Three of these wheels share the load in the 9:1 gear of a robot joint, which makes 6,000 a year.

Each runs between a sun of 12 teeth, shifted by +0.5, and a fixed internal ring of 96 teeth, shifted inward by 0.5 of the module, both of module 0.5 and 20° pressure angle. Its axis lies 13.5 mm from the sun's. The ring gear is 5 mm wide.

The wheel turns on a needle cage, 4 mm inside, 7 mm outside and 7 mm long, which runs directly in the wheel. Hardened washers, 10 mm across, stand 7.1 mm apart on either side; allow 0.1 mm of end play. At peak, each mesh carries 272 N along the pitch circle and the bearing 543 N. Speed on the pin is 891 rpm. Load comes from both directions. The gears run in grease, and backlash matters, but so does cost. Keep the wheel light.

A module of 0.5 and 13.5 mm centres call for 42 teeth, which also fit the ring: 42 + 2 × 27 = 96. They are shifted by -0.5 to balance the sun, so the centres stay as given.

The flanks see an estimated 1,590 MPa at peak, and the needles roll in the bore itself. Both need a hard skin, hence 16MnCr5, hobbed and case-hardened. The case is 0.18 mm deep and leaves a tough core in the teeth. Bore and thrust faces are ground afterwards; the flanks are not, to save cost.

The bore is 7.005 mm, which gives the needles their play. The teeth are 6 mm wide, more than the ring, so the ring bears over almost its full width. Hubs of 9.5 mm stand out 0.5 mm on each side, run on the washers and make up the 7 mm length. Eight 3.3 mm holes take out about 3 g and leave 1.3 mm of steel to the bore.

The model, in build123d:

```python
"""Planet gear."""

from math import acos, cos, degrees, hypot, pi, radians, sin, tan
from build123d import *

BREAK = 0.2
NEEDLE_CAGE, NEEDLE_PLAY = (4, 7, 7), 0.005  # K4x7x7, on a pin of 4 -0.002/-0.004 in a bore so much over 7
MODULE, PRESSURE_ANGLE, SHIFT = 0.5, 20, 0.5  # the sun is shifted out, planets and ring in
PLANET_TEETH = 42
THINNING = 0.012
PLANET_TIP_D = MODULE * (PLANET_TEETH + 2 - 2 * SHIFT)
PLANET_FACE, PLANET_HUB_D, PLANET_HOLE_D, PLANET_HOLE_PCD, PLANET_HOLES = 6, 9.5, 3.3, 13, 8
PLANET_BORE_D, PLANET_HUB_L = NEEDLE_CAGE[1] + NEEDLE_PLAY, (NEEDLE_CAGE[2] - PLANET_FACE) / 2


def polar(r, angle):
    return r * cos(radians(angle)), r * sin(radians(angle))


def around(count, first=0):
    return [first + k * 360 / count for k in range(count)]


PLANET = [(PLANET_BORE_D, 0, BREAK), (PLANET_HUB_D, 0), (PLANET_HUB_D, PLANET_HUB_L), (PLANET_TIP_D, PLANET_HUB_L, BREAK),
          (PLANET_TIP_D, PLANET_HUB_L + PLANET_FACE, BREAK), (PLANET_HUB_D, PLANET_HUB_L + PLANET_FACE), (PLANET_HUB_D, NEEDLE_CAGE[2]),
          (PLANET_BORE_D, NEEDLE_CAGE[2], BREAK)]


def chamfered(corners):
    """The (radius, z) points of a half section, with its chamfers cut."""
    points = []
    for k, (d, z, *cut) in enumerate(corners):
        for other in (corners[k - 1], corners[(k + 1) % len(corners)]) if cut else ():
            share = cut[0] / hypot((other[0] - d) / 2, other[1] - z)
            points.append((d / 2 + share * (other[0] - d) / 2, z + share * (other[1] - z)))
        if not cut:
            points.append((d / 2, z))
    return points


def half_section(corners):
    with BuildSketch(Plane.XZ) as section:
        Polygon(*chamfered(corners), align=None)
    return section.sketch


def lifted(sketch, z):
    return Plane.XY.offset(z) * sketch


def flank(teeth, shift, inner_d, outer_d, thinning):
    """One involute flank from inner_d to outer_d: (radius, angle from the tooth's middle)."""
    involute = lambda angle: tan(angle) - angle
    pressure = radians(PRESSURE_ANGLE)
    base_r = MODULE * teeth / 2 * cos(pressure)
    half = (pi / 2 + 2 * shift * tan(pressure) - thinning / MODULE) / teeth + involute(pressure)
    start = max(base_r, inner_d / 2)
    radii = [start + (outer_d / 2 - start) * (k / 4) ** 1.5 for k in range(5)]
    return [(r, degrees(half - involute(acos(min(1, base_r / r))))) for r in radii]


def gear_outline(teeth, shift, inner_d, outer_d, thinning, first=0):
    """An involute wheel with the middle of a tooth at the angle first."""
    side = flank(teeth, shift, inner_d, outer_d, thinning)
    (foot_r, foot), (tip_r, tip), step = side[0], side[-1], 360 / teeth
    with BuildSketch() as outline:
        with BuildLine():
            for a in around(teeth, first):
                for way in (-1, 1):
                    Spline(*[polar(r, a + way * half) for r, half in side])
                ThreePointArc(polar(tip_r, a - tip), polar(tip_r, a), polar(tip_r, a + tip))
                ThreePointArc(polar(foot_r, a + foot), polar(inner_d / 2, a + step / 2), polar(foot_r, a + step - foot))
        make_face()
    return outline.sketch


def tooth_gaps(teeth, shift, tip_d):
    """What the hob takes from a blank; a tooth stands on +x."""
    with BuildSketch() as gaps:
        Circle(tip_d / 2 + 1)
        add(gear_outline(teeth, shift, MODULE * (teeth - 2.5 + 2 * shift), tip_d + 0.04, THINNING), mode=Mode.SUBTRACT)
    return gaps.sketch


with BuildPart() as planet:
    revolve(half_section(PLANET), Axis.Z)
    extrude(lifted(tooth_gaps(PLANET_TEETH, -SHIFT, PLANET_TIP_D), PLANET_HUB_L), PLANET_FACE, mode=Mode.SUBTRACT)
    with PolarLocations(PLANET_HOLE_PCD / 2, PLANET_HOLES):
        Hole(PLANET_HOLE_D / 2, NEEDLE_CAGE[2])

result = planet.part
```
